We need 200,000 right-hand side covers a year for a mains-powered cleaning dock. Take x from the dock's centre plane, y toward the rear and z from the ground. The cover closes a gap in the housing from y = 1 to 138 and z = 33 to 409, where the frame above begins, and a notch for the grip in that frame, from y = 4 to 129 and up to z = 429. Around it the housing bows gently, with a 2200 mm radius, out to x = 210; the frame leans in, to x = 208 at z = 443.

A carrying grip, 117 x 34 mm with 9 mm corners, is fixed into the cover at y = 66.5, z = 412. It hangs the dock from the frame above, so the cover carries no weight. Two 6 mm pegs stand up from the floor at x = 200, y = 48 and 78, from z = 33. Two more hang from the frame at x = 165, y = 30 and 100, from z = 293.6 down to 286.6; the frame is lowered on last. Stay within x = 225.

Live parts lie behind this cover, so it is moulded in flame-retardant ABS V0. The pegs settle how it is held: four lugs with 6.3 mm eyes and no screws. The lower pair drops over the floor's pegs, and the frame's pegs then come down through the upper pair and lock the panel.

The lugs are 3.4 mm thick and 16 mm wide at the plate, and taper by half a degree a side. The upper ones reach in to x = 158.5, where they are 2.5 mm thick and 15 mm wide. Their eyes run upright while the mould opens sideways, so two slides form them.

The plate is also 3.4 mm thick, with its face at x = 215 and a 45° bevel round it. A rim behind it is cut to the housing's bow with 0.7 mm to spare low on the sides. The gap isn't even all round: it grows to about 2.5 mm along the top edge, where the frame leans in. The rim has to stay upright there, because the frame comes down past it. The outline runs from z = 19 to 443, which covers the opening by 14 mm at the bottom and over the grip's notch, and by more beside the notch. The grip's window goes straight through.

CAD program (build123d, mm):

```python
"""Right side panel."""

import math
from functools import cache
from build123d import *

DRAFT = 1
DOCK_WALL = 3.4


def polar(r, degrees, about=(0, 0)):
    return about[0] + r * math.cos(math.radians(degrees)), about[1] + r * math.sin(math.radians(degrees))


def heading(a, b):
    return math.degrees(math.atan2(b[1] - a[1], b[0] - a[0]))


BASE_TOP = 33
DOCK_TOP = 462
WAIST_PLAN = (-152, 128, -65, 80)
REAR_PLAN, SIDE_RADIUS = (202, 136, 116, 72), 2200
SIDE_X, SIDE_Z, SIDE_FRONT, SIDE_REAR, SIDE_CORNER = 215, (19, 443), (-31, -4), 139, 22
GRIP_Y = (8, 125)
GRIP_Z = (395, 429)
WELL_BOTTOM = 297
WELL_UNDER = WELL_BOTTOM - DOCK_WALL
SIDE_PEGS, PEG_D = ([(200, 48), (200, 78)], [(165, 30), (165, 100)]), 6  # standing on the floor, and hanging from the frame


def rect(x, y, r=0):
    with BuildSketch(mode=Mode.PRIVATE) as sketch:
        with Locations((sum(x) / 2, sum(y) / 2)):
            size = abs(x[1] - x[0]), abs(y[1] - y[0])
            RectangleRounded(*size, r) if r else Rectangle(*size)
    return sketch.face()


def disc(at, d):
    return Face(Wire.make_circle(d / 2, Plane((*at, 0))))


def polygon(points, r=0):
    """r: one corner radius, or one for each point."""
    area = sum(a[0] * b[1] - b[0] * a[1] for a, b in zip(points, [*points[1:], points[0]]))
    face = Face(Wire.make_polygon(points if area > 0 else points[::-1]))
    for point, radius in zip(points, r if isinstance(r, (list, tuple)) else [r] * len(points)):
        if radius:
            face = face.fillet_2d(radius, [face.vertices().sort_by_distance(point)[0]])
    return face


def grown(outline, by):
    return Face(outline.outer_wire().offset_2d(by)) if by else outline


def prism(outline, start, end, draft=DRAFT, along="z", r=0):
    """The outline, (x, y) along z, (x, z) along y or (y, z) along x, at its size at start and narrowing toward end, whose edge r rounds."""
    if along == "y":
        start, end = -start, -end
    solid = Solid.extrude(outline.moved(Pos(0, 0, start)), Vector(0, 0, end - start))
    if draft:
        sides = [face for face in solid.faces() if abs(face.normal_at().Z) < 0.01]
        solid = solid.draft(sides, Plane((0, 0, start), z_dir=(0, 0, end - start)), draft)
    if r:
        solid = solid.fillet(r, solid.faces().sort_by(Axis.Z, reverse=end < start)[-1].edges())
    return solid.moved({"x": Plane.YZ, "y": Plane.XZ, "z": Plane.XY}[along].location)


def pad(outlines, start, end, draft=DRAFT, along="z", mode=Mode.ADD, r=0):
    add([prism(o, start, end, draft, along, r) for o in (outlines if isinstance(outlines, list) else [outlines])], mode=mode)


def pocket(outlines, start, end, draft=DRAFT, along="z", r=0):
    pad(outlines, start, end, draft, along, Mode.SUBTRACT, r)


def bow(apex, x, y, r):
    """Centre and radius of the arc through (0, apex) that runs into the corners at (-x, y) and (x, y)."""
    rise = abs(apex - y) - r
    radius = r + (x * x + rise * rise) / (2 * rise)
    return (0, apex + math.copysign(radius, y - apex)), radius


def plan(front, offset=0, back=0):
    """The dock's outline from above: eight tangent arcs. back sets the front in."""
    front = (front[0] + back, front[1], front[2] + back, front[3])
    (a, ra), (b, rb) = (front[1:3], front[3]), (REAR_PLAN[1:3], REAR_PLAN[3])
    da, db, gap = SIDE_RADIUS - ra, SIDE_RADIUS - rb, math.dist(a, b)
    side = polar(da, heading(a, b) + math.degrees(math.acos((da * da + gap * gap - db * db) / (2 * da * gap))), a)
    right = [(a, ra), (side, SIDE_RADIUS), (b, rb)]
    arcs = [bow(*front), *right, bow(*REAR_PLAN), *[((-c[0], c[1]), r) for c, r in right[::-1]]]
    turns = [heading(p[0], q[0]) if p[1] > q[1] else heading(q[0], p[0]) for p, q in zip(arcs, [*arcs[1:], arcs[0]])]
    return Face(Wire([Edge.make_three_point_arc(*(polar(r + offset, t, c) for t in (t0, t0 + (t1 - t0) % 360 / 2, t1)))
                      for (c, r), t0, t1 in zip(arcs, [turns[-1], *turns], turns)]))


def grip_plan(by=0):
    return rect((GRIP_Y[0] - by, GRIP_Y[1] + by), (GRIP_Z[0] - by, GRIP_Z[1] + by), 9 + by)


def side_lugs():
    """Each lug's eye and underside. The panel is let down onto the floor's pegs, and the top frame's pegs lock it."""
    return [(at, z) for points, z in zip(SIDE_PEGS, (BASE_TOP, WELL_UNDER - 4.5)) for at in points]


def side_panel_cores(side=1):
    eyes = [prism(disc((side * x, y), PEG_D + 0.3), z - 1, z + 5, 0) for (x, y), z in side_lugs()]
    return {"-Z": eyes[:2], "+Z": eyes[2:]}


@cache
def make_right_side_panel():
    outline = polygon([(SIDE_FRONT[0], SIDE_Z[0]), (SIDE_REAR, SIDE_Z[0]), (SIDE_REAR, SIDE_Z[1]), (SIDE_FRONT[1], SIDE_Z[1])], [SIDE_CORNER, 14, 14, SIDE_CORNER])
    back = SIDE_X - DOCK_WALL
    with BuildPart() as panel:
        pad(outline, 211.5, SIDE_X, 45, "x")
        pad(outline, 211.5, 200, -DRAFT, "x")
        pocket(grown(outline, -3.2), back, 199, -DRAFT, "x")
        pocket(plan(WAIST_PLAN, 0.7), 0, DOCK_TOP, 0)
        pocket(grip_plan(), SIDE_X + 1, back - 1, 0, "x")
        for (x, y), z in side_lugs():
            pad(rect((y - 8, y + 8), (z, z + DOCK_WALL), 1), back + 0.5, x - 6.5, 0.5, "x")
        add(sum(side_panel_cores().values(), []), mode=Mode.SUBTRACT)
    return panel.part


result = make_right_side_panel()
```
